The upper run of a mower's rubber track sags between its end wheels. One small roller a side holds it up.

- It turns on a fixed 12 mm steel pin between two cheeks 24 mm apart. The cheeks' eyes have a 13 mm radius round the pin.
- The track's inner face has two rows of guide teeth, 22 mm deep, whose inner sides stand 11 mm from the track's middle. They pass over the cheeks.
- Between the rows are drive pockets, 13 mm wide, which the roller must bridge.
- Load: 36 N from the track's weight, about 110 N over bumps. Track speed 1.1 m/s.
- Grit and water, and nobody will grease it.
- 800 a year; there is no money for a mould.

With no grease and constant wet, I want a plastic that runs directly on the steel pin. Acetal does, and the pressure is only 110 / (12 × 23) = 0.4 MPa. Without a mould, turning from rod is the way to make 800.

- **Rim width, 20 mm:** it fits between the guide teeth with 1 mm each side, and rests on 3 mm of rubber either side of the pockets, inside its chamfers.
- **Diameter, 76 mm:** the tips of the teeth then pass 38 − 22 = 16 mm from the axis, 3 mm clear of the cheeks' eyes.
- **Hub, 26 mm diameter and 23 mm long:** it keeps the rim off the cheeks and leaves 1 mm of end float.
- **Bore, 12.3 mm:** it runs loose on the pin.

The rim's edges have a 0.5 mm chamfer. The shape is the same from both ends, so it cannot be fitted the wrong way round.

The part in FreeCAD (millimetres):

```python
"""Top roller."""

import FreeCAD as App
import Part
from FreeCAD import Vector

PIN_PLAY = 0.3  # of the pin in the roller's bore
ROLLER_D = 76
ROLLER_W = 20
ROLLER_HUB_D = 26
ROLLER_HUB_W = 23
ROLLER_PIN = 12


def turned(profile):
    """A round piece from its half section (r, z)."""
    points = [Vector(r, 0, z) for r, z in profile]
    face = Part.Face(Part.makePolygon(points + points[:1]))
    return face.revolve(Vector(0, 0, 0), Vector(0, 0, 1), 360)


ROLLER_FACE = [(ROLLER_HUB_D / 2, ROLLER_HUB_W / 2), (ROLLER_HUB_D / 2, ROLLER_W / 2), (ROLLER_D / 2 - 0.5, ROLLER_W / 2), (ROLLER_D / 2, ROLLER_W / 2 - 0.5)]
ROLLER_BORE = ROLLER_PIN + PIN_PLAY

half = [(ROLLER_BORE / 2, ROLLER_HUB_W / 2), *ROLLER_FACE]

result = turned(half + [(r, -z) for r, z in half[::-1]])
Part.show(result)
```
